- Base of a robot's open head. It carries two upright side brackets and sits on the tilting platform.
- Datum: middle of its top face; x to the robot's left, y backward.
- Platform below: 71.4 mm wide, M3 screws at x = ±32.5, y = ±13.47.
- Brackets above: 6.35 mm thick, 33.5 mm long, M3 threads at x = ±51.6, y = ±13.47. A notch in the middle of their lower edge, 19 mm long and 3 mm high, leaves room for the grommet's rim.
- The eyes' lead comes up at x = −45, y = 0, with its plug on, through a rubber grommet for a 14 mm hole and a 2 mm panel. It must be tied down at x = −42, y = −14.
- Owners add parts with a 12.7 mm bore, eight holes on a 19.56 mm circle and outer holes on a 26.94 mm square, at 38.1 mm pitch.
- A hand may load the brackets with 50 N, all on one side.
- Light weight matters, since a servo lifts the head. 20 a year.

Three cells of the owners' pattern in a row make a plate of 114.3 × 38.1 mm, and the screws for platform and brackets then fall on holes of the pattern itself.

The brackets stand outside the platform, so the ends of the floor work as short cantilevers. With 50 N on one bracket, the moment beside the outer bore is 50 × 13.5 = 670 N mm. Only 18 mm of width is left there between the holes, which gives about 43 MPa in 2.28 mm sheet. Alloy 5052-H32 yields at more than four times that, so the perforation can stay and saves weight.

The plate is laser cut and stays flat. A 14 mm hole for the grommet replaces the right-hand bore, and two 3.6 mm holes, 6.9 mm apart, take a cable tie. Pattern holes too close to these are left out, so that a web of at least 2.28 mm remains.

The model, in OpenSCAD:

```openscad
// Head floor. Its underside lies on z = 0, and the datum, its top face, on z = ALU.

$fn = 96;

CELL = 38.1;
BORE = 12.7;
RING = 19.56;
PATTERN_HOLE = 3.6;
CORNER = 13.47;  // outer holes, from the bore
NEAR = CELL / 2 - CORNER;
ALU = 2.28;
HEAD_W = 3 * CELL;
TIE_W = 2.5;
TIE_SPAN = 4.4;
TIE_HOLES = TIE_SPAN + TIE_W;
HEAD_TIE = [-42, -14];
GROMMET_X = -45;
GROMMET_HOLE = 14;
SIDES = [1, -1];

function polar(r, angle) = [r * cos(angle), r * sin(angle)];

function grid(w, h) = [for (i = [-1, 1], j = [-1, 1]) [i * w / 2, j * h / 2]];

// One cell of the hole pattern, as [x, y, diameter].
function cell_holes(x = 0, y = 0) =
    let (
        ring = [for (k = [0:7]) polar(RING / 2, 45 * k)],
        outer = concat(
            grid(2 * CORNER, 2 * CORNER),
            grid(2 * CORNER, 2 * NEAR),
            grid(2 * NEAR, 2 * CORNER)
        )
    )
    concat(
        [[x, y, BORE]],
        [for (p = concat(ring, outer)) [x + p[0], y + p[1], PATTERN_HOLE]]
    );

// True if hole h leaves a web beside fixing hole f.
function clears(h, f) =
    norm([h[0] - f[0], h[1] - f[1]]) > (h[2] + f[2]) / 2 + ALU;

// The fixing holes, and those holes of the pattern that leave a web beside them.
module perforation(cells, fixings = []) {
    free = [
        for (c = cells, h = cell_holes(c[0], c[1]))
            if (len([for (f = fixings) if (!clears(h, f)) f]) == 0) h
    ];
    for (h = concat(free, fixings))
        translate([h[0], h[1]])
            circle(d = h[2]);
}

module rounded_rectangle(w, h, r) {
    offset(r = r)
        square([w - 2 * r, h - 2 * r], center = true);
}

// for the eyes' lead
fixings = concat(
    [[GROMMET_X, 0, GROMMET_HOLE]],
    [for (i = SIDES) [HEAD_TIE[0] + i * TIE_HOLES / 2, HEAD_TIE[1], PATTERN_HOLE]]
);

linear_extrude(height = ALU)
    difference() {
        rounded_rectangle(HEAD_W, CELL, 1);
        perforation([for (i = [-1, 0, 1]) [i * CELL, 0]], fixings);
    }
```
